This is the sealed front of a robot's daylight camera, holding its window and wiper; 100 are made a year, for rain and -20 to 50 °C. From the lens axis, the camera case's end reaches 54 mm inboard, 40 mm outboard and 49 mm up and down, its corners bevelled by 6 mm inboard and 11 mm outboard, with M3 threads 45 mm inboard and 31 mm outboard, 40 mm above and below, and a gasket squeezed to 1 mm; the 40 mm lens stands 34 mm out of the case. The window is 44 × 3 mm glass on the lens axis, swept by a blade from outside; the wiper's motor, 20 mm across with a 6.8 mm nose and two M2.5 threads 15 mm apart, has its axis 33 mm inboard and 28 mm below, and a 6 mm light sensor looks out 13 mm inboard and 40 mm above.

The lens needs a deep hood-like front, and the gasket needs a flat rim that stays flat in heat and frost. I mill it from a 6061 block, which needs no mould at 100 a year.

It is 40 mm deep with a 5 mm front, so the lens ends 2 mm behind that wall. Side walls are 2.5 to 3 mm, and the hollow's corners have a 6.5 mm radius for a long cutter.

The window lies in a 44.2 mm recess, 3 mm deep. Glass and front are thus flush, and the blade crosses no step. A 39 mm opening behind leaves a ledge for the glue.

Four long M3 screws run through solid corners into the case, with their heads sunk. The wiper motor sits behind a 7 mm hole with two countersunk holes beside it, and the sensor in a 6.1 mm hole. Sealant under the motor's face, which covers all three of its holes, and round the sensor keeps the rain out.

The model, in FreeCAD:

```python
"""Left bezel, with x to the robot's rear and z up. The lens axis lies at y = -110, z = 0, inboard is toward +y, and the case's end is at x = -32."""

import math
import FreeCAD as App
import Part
from FreeCAD import Vector

FOAM_SQUEEZED = 1
CLEAR = {2.5: 2.9, 3: 3.4, 4: 4.5, 5: 5.5, 6: 6.6, 8: 9}
CASE_Y = (56, 150)
CASE_H = 98
CASE_X = (-32, 78)
CASE_FRONT = -73
CASE_WALL = 2.5
CASE_CHAMFER = 11
CASE_PORTS = [(y, z) for y in (CASE_Y[0] + 9, CASE_Y[1] - 9) for z in (9 - CASE_H / 2, CASE_H / 2 - 9)]
BEZEL_X = CASE_X[0] - FOAM_SQUEEZED
LENS_Y, LENS_Z, WINDOW_D, WINDOW_T = 110, 0, 44, 3
WIPER_AT = (-77, -28)
SENSOR_AT = (-97, 40)
WIPER_PITCH = 15
X_AXIS = Vector(1, 0, 0)


def both_sides(half):
    """A closed outline from its half at positive v."""
    return [*half, *[(u, -v, *rest) for u, v, *rest in reversed(half) if v]]


def outline(points, radius):
    """A polygon with rounded corners; a third number gives that corner its own radius."""
    corners = [Vector(0, p[0], p[1]) for p in points]
    arcs = []
    for i, here in enumerate(corners):
        size = points[i][2] if len(points[i]) > 2 else radius
        back = (corners[i - 1] - here).normalize()
        ahead = (corners[(i + 1) % len(corners)] - here).normalize()
        half_angle = back.getAngle(ahead) / 2
        setback = size / math.tan(half_angle)
        middle = here + (back + ahead).normalize() * (size / math.sin(half_angle) - size)
        arcs.append((here + back * setback, middle, here + ahead * setback))
    edges = []
    for i, arc in enumerate(arcs):
        edges.append(Part.LineSegment(arcs[i - 1][2], arc[0]).toShape())
        edges.append(Part.Arc(*arc).toShape())
    return Part.Face(Part.Wire(edges))


def prism(face, start, end):
    return face.translated(Vector(start, 0, 0)).extrude(Vector(end - start, 0, 0))


def holes(d, start, end, at):
    return [Part.makeCylinder(d / 2, end - start, Vector(start, y, z), X_AXIS) for y, z in at]


def lead_in(d, level, at, size=0.5):
    """A 90 degree cone at the mouth of a hole that runs in along +x."""
    return [Part.makeCone(d / 2 + size, d / 2, size, Vector(level, y, z), X_AXIS) for y, z in at]


def sunk_holes(m, start, end, at):
    """Clearance holes for ISO 10642 screws, whose heads lie flush at start."""
    return holes(CLEAR[m], start, end, at) + lead_in(CLEAR[m], start, at, (2.24 * m - CLEAR[m]) / 2)


def case_outline(side):
    (y0, y1), z, c = CASE_Y, CASE_H / 2, CASE_CHAMFER
    return [(side * y, v) for y, v in both_sides([(y0, z - c + 5), (y0 + c - 5, z), (y1 - c, z), (y1, z - c)])]


def case_room(side, inner_wall, radius):
    """The bezel's hollow, which leaves a solid corner round each long screw."""
    (near, far), top, port = CASE_Y, CASE_H / 2, 15
    half = [(near + inner_wall, top - port), (near + port, top - port, 5), (near + port, top - CASE_WALL), (far - port, top - CASE_WALL), (far - port, top - port, 5), (far - CASE_WALL, top - port)]
    return outline([(side * y, *rest) for y, *rest in both_sides(half)], radius)


def case_ports(side):
    return [(side * y, z) for y, z in CASE_PORTS]


side = -1

front, lens = CASE_FRONT, [(side * LENS_Y, LENS_Z)]
bezel = prism(outline(case_outline(side), 6), front, BEZEL_X)
cuts = [prism(case_room(side, 3, 6.5), front + 5, BEZEL_X)]
cuts += holes(WINDOW_D + 0.2, front, front + WINDOW_T, lens)
cuts += holes(WINDOW_D - 5, front, front + 5, lens)
cuts += holes(CLEAR[3], front, BEZEL_X, case_ports(side))
cuts += holes(6.5, front, front + 3, case_ports(side))
cuts += holes(3.8, front + 16, BEZEL_X, case_ports(side))
if side < 0:
    cuts += holes(7, front, front + 5, [WIPER_AT])
    cuts += sunk_holes(2.5, front, front + 5, [(WIPER_AT[0], WIPER_AT[1] + way * WIPER_PITCH / 2) for way in (-1, 1)])
    cuts += holes(6.1, front, front + 5, [SENSOR_AT])
for tool in cuts:
    bezel = bezel.cut(tool)

result = bezel.removeSplitter()
Part.show(result)
```
